- Hinged door of a switchgear box on a rail cart; it must keep dust out.
- Datum: the door's centre seen from outside, x to the right, y up.
- The box is 700 × 400 mm outside. An 8 mm foam gasket on its front edge is squeezed to 5.5 mm.
- Hinges: on the left, with M6 screws at x = −315, y = ±112 and ±148.
- Main switch handle: (−148, 85), in line with the switch behind it.
- Also to be carried: a lock near the right edge, a selector, a start button, a pilot lamp, an emergency stop and a key switch, all for 22.5 mm holes; an air outlet for a 92 mm square hole; an earth stud.
- A fixed strip lies 212 mm above the centre, and the door swings out beneath it.
- 120 needed a year.

The door is a shallow tray, 708 × 408 × 24 mm, folded from 2 mm DC01. Its skirt passes round the box with 2 mm of play and overlaps it by 16.5 mm, so dust and drips meet the skirt before the gasket. The folded edges also keep the face flat while the gasket pushes back. At 204 mm above centre, the top edge clears the strip by 8 mm.

Seven 22.5 mm holes take the handle, the lock and the controls. Four controls stand in one row, 60 mm apart, with the key switch 70 mm above the start button, away from the emergency stop. The lock sits at mid-height, 305 mm from the centre, where it pulls the free edge shut evenly.

The air outlet is cut in the upper left, where warm air collects. Four holes for clinch nuts carry the hinges, because 2 mm sheet can't hold a thread.

The corners are welded shut before powder coating.

The part in CadQuery (millimetres):

```python
"""Box lid."""

import cadquery as cq

SIDES = (1, -1)
BOX_W = 700
BOX_H = 400
BOX_T = 2
BOX_BEND_R = 2
BOX_SEAM = 0.4
LID_W = BOX_W + 8
LID_H = BOX_H + 8
LID_D = 24
HINGE_YS = (130, -130)
BOX_EDGE_R = BOX_BEND_R + BOX_T
HINGE_PITCH = 36
HINGE_DOOR_X = -315
HINGE_SCREW_YS = tuple(y + a * HINGE_PITCH / 2 for y in HINGE_YS for a in SIDES)
LOCK_X = 305
RAILS = ((-30, 85, 0), (-30, -85, 0), (-235, 0, 90))  # x, y, angle
DEVICE_WIDTHS = ((45, 54, 45, 45, 54, 18, 6.4, 6.4, 6.4), (36, 90, 22.5, 36, 18, 96), (280,))  # on each rail, side by side between two end clamps
CLINCH_HOLE = 8.7
MAIN_SWITCH = (RAILS[0][0] - sum(DEVICE_WIDTHS[0][1:]) / 2, RAILS[0][1])
BUTTON_XS, OVERRIDE_Y = (-80, -20, 40, 100), 70  # selector, start, pilot lamp, stop; the override key stands above the start button
BUTTON_SPOTS = (*((x, 0) for x in BUTTON_XS), (BUTTON_XS[1], OVERRIDE_Y))
LID_STUD, LID_FILTER = (-295, -82), (-243, 105)
FILTER_CUTOUT = 92
ON_Z = (True, True, False)


def folded(width, depth, plane):
    """The section of a tray."""
    x, r, bend = width / 2, BOX_EDGE_R, BOX_BEND_R
    return (
        cq.Workplane(plane)
        .moveTo(-x, depth)
        .vLineTo(r)
        .tangentArcPoint((r, -r))
        .hLineTo(x - r)
        .tangentArcPoint((r, r))
        .vLineTo(depth)
        .hLine(-BOX_T)
        .vLineTo(r)
        .tangentArcPoint((-bend, -bend))
        .hLineTo(r - x)
        .tangentArcPoint((-bend, bend))
        .vLineTo(depth)
        .close()
    )


def tray(width, height, depth):
    """Folded from one blank.
    Seams and corner reliefs are welded shut and dressed before coating; the beads aren't drawn"""
    reliefs = (
        cq.Workplane("XY")
        .rarray(width, 1, 2, 1)
        .box(2 * BOX_EDGE_R, height, BOX_EDGE_R, centered=ON_Z)
    )  # corner reliefs
    end_walls = (
        cq.Workplane("XY", origin=(0, 0, BOX_EDGE_R))
        .rarray(width - BOX_T, 1, 2, 1)
        .box(BOX_T, height - 2 * BOX_T, depth - BOX_EDGE_R, centered=ON_Z)
    )
    return (
        folded(height, depth, "YZ")
        .extrude(width / 2 - BOX_T - BOX_SEAM, both=True)
        .cut(reliefs)
        .union(folded(width, depth, "XZ").extrude(height / 2 - BOX_EDGE_R, both=True))
        .union(end_walls)
    )


def filter_cutout(centre):
    return (
        cq.Workplane("XY")
        .center(*centre)
        .rect(FILTER_CUTOUT, FILTER_CUTOUT)
        .extrude(BOX_T)
        .edges("|Z")
        .fillet(2)
    )


def from_inside(*centres):
    """The door is drawn lying on its face, so that its y points down."""
    return [(x, -y) for x, y in centres]


LID_CUTS = ((CLINCH_HOLE, from_inside(*((HINGE_DOOR_X, y) for y in HINGE_SCREW_YS))), (6, from_inside(LID_STUD)),
            (22.5, from_inside(MAIN_SWITCH, (LOCK_X, 0), *BUTTON_SPOTS)))


def make_box_lid():  # the hinged door
    lid = tray(LID_W, LID_H, LID_D)
    for d, centres in LID_CUTS:
        lid = lid.cut(cq.Workplane("XY").pushPoints(centres).circle(d / 2).extrude(BOX_T))
    return lid.cut(filter_cutout(*from_inside(LID_FILTER)))


result = make_box_lid()
```
